- This cover closes the front of a robot hand's palm just below the four knuckles.
- Axes: z up the wrist axis from the mounting face, x to the thumb, y to the back.
- It continues the lower cover at z 122.5, where the palm spans about x ±42 and its front lies near y −24. The rear cover meets it at y 1.
- Frame edges at x ±39, up to z 129, have M2 threads at y −2, z 126.5.
- Knuckle axes at x −28.5, −9.5, 9.5 and 28.5 have heights z 153, 157, 162 and 157.
- The outer fingers, 15 wide, lean outward from pivots at z 136 (little, 15°) and z 140 (index, 12°). Their housings reach forward to y −10.
- A bonded silicone cushion runs up from the lower cover to z 143.5.
- Hands grip and knock against it. 400 a year.

The leaning outer fingers shape this cover most. Each side has a notch that starts 1 mm above that finger's pivot and reaches forward to y −11, about 1 mm in front of the housing. Without the notches the index and little fingers would strike the cover as they spread.

The upper edge rises in front of each finger and dips between them, following the different knuckle heights, so it covers the drives as far up as it can.

It is milled from 6061-T6 outside and inside. The wall is 1.5 mm. Flat lands inside at x ±39 sit on the frame's edges, and one countersunk M2 screw in each flank holds the cover. Its lower edge stops 0.1 mm short of the seam plane, which gives a 0.2 mm joint with the cover below.

The cushion's recess continues across that joint, 0.7 mm deep.

The part in CadQuery (millimetres):

```python
"""Palm crown."""

import math
import cadquery as cq

CLEAR = {1.6: 1.7, 2: 2.2, 2.5: 2.7, 3: 3.4}
SINK_D = 4.6
PALM = [
    (30, -32, 32, -32, 32, 2, 2, 2),
    (62, -32, 32, -32, 32, 2, 2, 2),
    (68, -32.4, 33.6, -31, 31, 2.05, 2.3, 2.1),
    (74, -34, 38.6, -29.8, 29.6, 2.2, 3, 2.4),
    (82, -37.4, 42.3, -28.6, 28, 2.4, 4.5, 3),
    (94, -40.5, 43.2, -28, 26.5, 2.7, 5.5, 3.8),
    (106, -42, 43, -27.5, 25.5, 2.9, 5, 4.6),
    (116, -42.3, 42.4, -26, 25, 3.1, 4.4, 5.4),
    (126, -41.4, 41.6, -23, 25, 3.4, 4.4, 6),
    (136, -39.4, 40.6, -20.5, 25, 3.6, 5, 6),
    (146, -36.8, 39.4, -17.5, 23.5, 4, 5.5, 6),
    (156, -34, 37.5, -13, 21, 4, 5.5, 6),
]
WALL, WRIST_WALL = 1.5, 2.8
SEAM_Y, SEAM_Z, SEAM_GAP = 1, 122.5, 0.2
RIM = [(-46, 141), (-28.5, 147, 12), (-19, 144.5, 3), (-9.5, 151, 9), (-1, 148.5, 3), (9.5, 156.5, 9), (19, 149, 3), (28.5, 151, 12), (46, 143)]
SIDE_SCREW_Z = (117.5, 126.5)
PALM_PAD = [(-19.5, 76.3), (-26.2, 78.1), (-30.5, 84.3), (-33.6, 94.5), (-35.1, 105.2), (-35.7, 115.6), (-35.3, 124.3), (-32.5, 131.5), (-25, 136),
            (-16, 139), (2.5, 142.7), (22, 143.5), (31, 140.5), (34, 132), (32.5, 122.5), (27, 119), (16.3, 118.6), (5.8, 115.5), (-2, 108.9),
            (-6.7, 100), (-9.3, 87.7), (-13, 79.6)]  # fmt: skip
PAD_SUNK = 0.7
PAD_PLAY = 0.4  # room for the cutter's radius round a recess
FRAME_T = 4
FRAME_HALF = 39
FINGERS = {
    "index": (28.5, 157, 1.5, (0, 12), 65, 90),
    "little": (-28.5, 153, -3.5, (-15, 0), 64, 21),
}
TRUNNION_Z = -17


def widened(points, play):
    """The points of a clockwise outline, moved outward."""
    moved = []
    for a, p, b in zip(points[-1:] + points[:-1], points, points[1:] + points[:1]):
        du, dv = b[0] - a[0], b[1] - a[1]
        length = math.hypot(du, dv)
        moved.append((p[0] - play * dv / length, p[1] + play * du / length))
    return moved


def even_rows(rows, count):
    """Rows at even steps, on curves that pass through the given ones and never overshoot them."""
    steps = [math.hypot(b[0] - a[0], max(abs(v - u) for u, v in zip(a[1:5], b[1:5]))) for a, b in zip(rows, rows[1:])]
    rates = [[(v - u) / h for u, v in zip(a, b)] for a, b, h in zip(rows, rows[1:], steps)]
    slopes = [rates[0], *([2 * p * q / (p + q) if p * q > 0 else 0 for p, q in zip(a, b)] for a, b in zip(rates, rates[1:])), rates[-1]]
    for i in range(count):
        s, k = i * sum(steps) / (count - 1), 0
        while k < len(steps) - 1 and s > steps[k]:
            s, k = s - steps[k], k + 1
        t, h = s / steps[k], steps[k]
        weights = ((1 + 2 * t) * (1 - t) ** 2, t * t * (3 - 2 * t), t * (1 - t) ** 2 * h, t * t * (t - 1) * h)
        yield [sum(w * v for w, v in zip(weights, values)) for values in zip(rows[k], rows[k + 1], slopes[k], slopes[k + 1])]


def section(z, x0, x1, y0, y1, front_left, front_right, back):
    """An outline across z; a fullness of 2 is an ellipse and 6 nearly square."""
    points, count = [], 32
    for k in range(count):
        angle = math.radians(45 + 360 * k / count)
        u, v = -math.sin(angle), math.cos(angle)
        n = back if v > 0 else front_left if u < 0 else front_right
        r = (abs(u) ** n + abs(v) ** n) ** (-1 / n)
        points.append(cq.Vector((x0 + x1 + (x1 - x0) * r * u) / 2, (y0 + y1 + (y1 - y0) * r * v) / 2, z))
    return cq.Wire.assembleEdges([cq.Edge.makeSpline(points, periodic=True, parameters=list(range(count + 1)))])


def lofted(rows, insets, count):
    """A smooth solid through the rows, each drawn in by its inset."""
    drawn = []
    for k, (row, inset) in enumerate(zip(rows, insets)):
        a, b = rows[max(k - 1, 0)], rows[min(k + 1, len(rows) - 1)]
        lean = [0 if row[i] in (a[i], b[i]) else min(abs(b[i] - a[i]) / (b[0] - a[0]), 1) for i in range(1, 5)]
        drawn.append((row[0], *(v + way * inset * math.hypot(1, s) for v, s, way in zip(row[1:5], lean, (1, -1, 1, -1))), *row[5:]))
    return cq.Solid.makeLoft([section(*row) for row in even_rows(drawn, count)])


def palm_body(inset=0, wrist_inset=None):
    insets = [wrist_inset if wrist_inset and k < 2 else inset for k in range(len(PALM))]
    return cq.Workplane(obj=lofted(PALM, insets, 34))


def side_screws(y, z):
    """The two screws that hold a shell at that height, sunk to its flanks."""
    row = min(even_rows(PALM, 221), key=lambda r: abs(r[0] - z))
    return [((round(x - side * 0.2, 1), y, z), side) for x, side in ((row[1], -1), (row[2], 1))]


y, z = SEAM_Y - SEAM_GAP / 2, SEAM_Z + SEAM_GAP / 2

# The crown's outline from the front, between the seams and the rim
front = (
    cq.Workplane("XZ", origin=(0, y, 0))
    .polyline([(-46, z), *[corner[:2] for corner in RIM], (46, z)])
    .close()
    .extrude(y + 50)
)
for u, v, radius in RIM[1:-1]:
    front = front.edges("|Y").edges(cq.selectors.NearestToPointSelector((u, 0, v))).fillet(radius)

# Flat lands inside bear on the frame
room = palm_body(WALL, WRIST_WALL).intersect(cq.Workplane("XY").box(2 * FRAME_HALF, 200, 400))
shell = palm_body().intersect(front).cut(room)

for name, x in (("little", -50), ("index", 30)):  # the outer fingers spread through these notches
    foot = FINGERS[name][1] + TRUNNION_Z + 1
    notch = cq.Workplane("XY").box(20, 27.5, 170 - foot, centered=False).edges("|X").fillet(4)
    shell = shell.cut(notch.translate((x, -11, foot)), clean=False)

for (sx, sy, sz), side in side_screws(-FRAME_T / 2, SIDE_SCREW_Z[1]):
    plane = cq.Plane(origin=(sx + side, sy, sz), xDir=(0, 1, 0), normal=(side, 0, 0))
    shell = (
        shell.copyWorkplane(cq.Workplane(plane))
        .pushPoints([(0, 0)])
        .cskHole(CLEAR[2], SINK_D + 2, 90, depth=6, clean=False)
    )

# Recess for the palm pad
pad = (
    cq.Workplane("XZ", origin=(0, -8, 0))
    .spline(widened(PALM_PAD, PAD_PLAY), periodic=True, makeWire=True)
    .extrude(32)
    .cut(palm_body(PAD_SUNK))
)
result = shell.cut(pad, clean=False)
```
